- Job: carry 250 A, and 6.3 kA for one second, from a winding lug to a plug contact. Resin is cast round it and must stay oil-tight.
- Datum: the socket's end face; depths run down from it.
- Spring contact band: works in a 10 H7 bore, is 21.6 mm long and starts at 4.2.
- Mouth ring: 12.03 mm spigot reaching 4.2, with a 45° neck widening to 14.8 mm at the end face.
- Plug pin: 7.9 mm, reaches 31.2; needs guiding below the band.
- Resin: from 0.2 to 200.2, at least 6 mm thick inside a 31 mm cone.
- Lug: M10, 10.5 mm hole, seated at 201.2. Lug, washer and two nuts stack to 21.85 mm at most; 5 Nm, about 2.5 kN.
- Oil at 100 °C; 10,000 a year.

Copper keeps the loss low, and turning stud and socket on one bar leaves no joint to heat up. The 31 mm cone with 6 mm of resin allows at most 19 mm, so 18 mm bar is used.

The 10 mm socket is 27 mm deep. An 8 mm bore continues to 37 mm and guides the pin's end. A 12 mm seat, 4.4 mm deep and countersunk, takes the mouth ring.

Three grooves near each end, 0.8 mm deep, lock the resin. Their edges are blended at 2 mm radius so that none stands sharp in the field. Copper left round the socket there is π(8.2² - 5²) = 133 mm², or 1.9 A/mm².

A straight knurl 12 mm long, from 163.2 to 175.2 below the socket's end face, keeps the rod from turning. Without it the rod is round wherever the resin lies, and only the bond keeps the terminal's 5 Nm from turning it and breaking the seal. The knurl's 36 grooves are 0.5 mm deep, so 36 × 12 × 0.5 = 216 mm² of flank takes 5000 / 8.75 = 571 N, and the resin bears 2.6 MPa. Their edges stay sharp, but they lie 57 mm below the body's earth screen, where the field is weaker.

The M10 stud is 22 mm long. Its round relief is 8 mm across, so 2.5 kN gives 50 MPa. The lug bears on the 18 mm shoulder, and the current bypasses the stud.

The part in FreeCAD (millimetres):

```python
"""Rod. Z runs up from the stud's end; the socket's end face, from which the brief's depths run down, is at ROD_L."""

import FreeCAD as App
import Part
from FreeCAD import Vector
from math import radians, tan

LENGTH = 224
LIP_H = 0.8
MOUTH_L, BORE_D = 5, 8  # the reamed bore guides the 7.9 pin below the band
PRESS_D = 12
FUNNEL_D = 14.8
LEAD_IN = 0.3
ROD_D, ROD_L = 18, LENGTH - LIP_H
STUD_D = 10
STUD_L = 22
STUD_CHAMFER = 1
PAD_R = 0.5  # the winding's lug lies on the rod's shoulder, so the stud only clamps
RELIEF_D, RELIEF_R, RELIEF_Z = 8, 1, 20  # round-bottomed; the plain land above it centres lug or washer
KEYS, KEY_IN, KEY_PITCH, KEY_R, KEY_DEPTH = 3, 8, 6, 2, 0.8  # ring grooves at both ends of the bond key and seal
KNURL_Z, KNURL_L, KNURL_GROOVES, KNURL_R = 48, 12, 36, 0.5  # straight knurl; takes the terminal's torque
SOCKET_D, SOCKET_L, BORE_L = 10, 27, 37  # the band's reamed seat, and the guide for the pin's end below it
PRESS_L, SINK_D = MOUTH_L - LIP_H + 0.2, FUNNEL_D + 0.4  # the mouth ring's seat
DRILL_POINT = 140


def slope(degrees):
    return tan(radians(degrees))


def turned(*outline):
    """A solid about Z, from corners (radius, height)."""
    points = [Vector(r, 0, z) for r, z in outline]
    half = Part.Face(Part.makePolygon(points + points[:1]))
    return half.revolve(Vector(0, 0, 0), Vector(0, 0, 1), 360)


def circles(part, d):
    """Its round edges of that diameter, from the lowest up."""
    edges = [e for e in part.Edges if isinstance(e.Curve, Part.Circle) and abs(2 * e.Curve.Radius - d) < 0.01]
    return sorted(edges, key=lambda e: e.CenterOfMass.z)


def rod_outside():
    stud, bar = STUD_D / 2, ROD_D / 2
    keys = [KEY_IN + k * KEY_PITCH for k in range(KEYS)]
    rod = turned((0, 0), (stud - STUD_CHAMFER, 0), (stud, STUD_CHAMFER), (stud, STUD_L), (bar, STUD_L), (bar, ROD_L), (0, ROD_L))
    rod = rod.makeFillet(PAD_R, circles(rod, ROD_D)[:1])
    grooves = [Part.makeTorus(RELIEF_D / 2 + RELIEF_R, RELIEF_R, Vector(0, 0, RELIEF_Z))]
    for key in keys:
        for z in (STUD_L + key, ROD_L - key):
            grooves.append(Part.makeTorus(bar - KEY_DEPTH + KEY_R, KEY_R, Vector(0, 0, z)))
    rod = rod.cut(grooves)
    rod = rod.makeFillet(KEY_R, circles(rod, ROD_D)[1:-1])  # no sharp ring stands in the field
    turns = [App.Rotation(Vector(0, 0, 1), k * 360 / KNURL_GROOVES) for k in range(KNURL_GROOVES)]
    return rod.cut([Part.makeCylinder(KNURL_R, KNURL_L, turn.multVec(Vector(bar, 0, KNURL_Z))) for turn in turns])


def rod_inside():
    """The room of the mouth ring's seat, the socket and the bore, with their drill points."""
    bore, socket, press, sink = BORE_D / 2, SOCKET_D / 2, PRESS_D / 2, SINK_D / 2
    seat, socket_floor, bore_floor = ROD_L - PRESS_L, ROD_L - SOCKET_L, ROD_L - BORE_L
    point = slope(DRILL_POINT / 2)
    return turned(
        (0, ROD_L),
        (sink, ROD_L),
        (press, ROD_L - (sink - press)),
        (press, seat),
        (socket + LEAD_IN, seat),
        (socket, seat - LEAD_IN),
        (socket, socket_floor),
        (bore, socket_floor - (socket - bore) / point),
        (bore, bore_floor),
        (0, bore_floor - bore / point),
    )


result = rod_outside().cut(rod_inside())
Part.show(result)
```
